Four moulded breaker poles stand side by side and have to be joined for good. Design the fastener that runs through the whole stack.

Take the middle of the stack as datum. The two seats lie 34.8 mm to either side, each at the bottom of a recess 1.2 mm deep with a flat at least 4.2 mm across. The hole through the plastic narrows to 2.59 mm. Nothing may stand out of the recesses, because other devices sit tight against both sides.

The fastener keeps eight thin plastic shells closed when short-circuit gas pushes them apart. That pressure is still to be measured. Closing it must not crush the plastic. The holes are insulated from live parts. Conditions are dry, indoors, up to 40 °C. There are six per product, so 1.2 million a year.

Over a 69.6 mm grip, a solid rivet would need a heavy closing blow, and the thin shells would have to take it. A tube can be flared with much less force, so I cut the rivet from annealed brass tube, 2.5 mm outside with a 0.3 mm wall. C260 brass, annealed soft, stretches by about 65% before it breaks, which allows a modest flare, and nickel plating protects it.

The tube passes the narrowest hole with 0.09 mm to spare. After fitting, both ends are flared to 3.4 mm, which fits the 4.2 mm flat with 0.4 mm to spare all round. Each flare is 0.3 mm thick and stays well inside the 1.2 mm recess.

The brass, not the flat, sets the width of the flares. From 2.2 mm at mid-wall to 4 mm, the rim would stretch by 82% and be likely to split. Flaring to 3.4 mm stretches it by 55%, which the annealed tube can take, and still laps the plastic by 0.4 mm all round the hole.

The wall leaves 2.1 mm² of brass in tension. Whether the thin flares hold the gas load is for the short-circuit test to show.

The part in build123d (millimetres):

```python
"""Rivet. Tube, flared at both ends after fitting."""

from build123d import *

POLES = 4
PITCH = 18
RIVET_D, RIVET_WALL, RIVET_HEAD, RIVET_SEAT = 2.5, 0.3, 3.4, 7.8  # RIVET_HEAD: stretches the rim by 55%; annealed C260 breaks at about 65%

r, head = RIVET_D / 2, RIVET_HEAD / 2
grip = (POLES - 1) * PITCH / 2 + RIVET_SEAT
with BuildPart() as part:
    with BuildSketch(Plane.XZ):
        Polygon((r - RIVET_WALL, 0), (r, 0), (r, grip), (head, grip), (head, grip + RIVET_WALL), (r, grip + RIVET_WALL), (r - RIVET_WALL, grip), align=None)
        mirror(about=Plane.XZ)
    revolve(axis=Axis.Z)

result = part.part
```
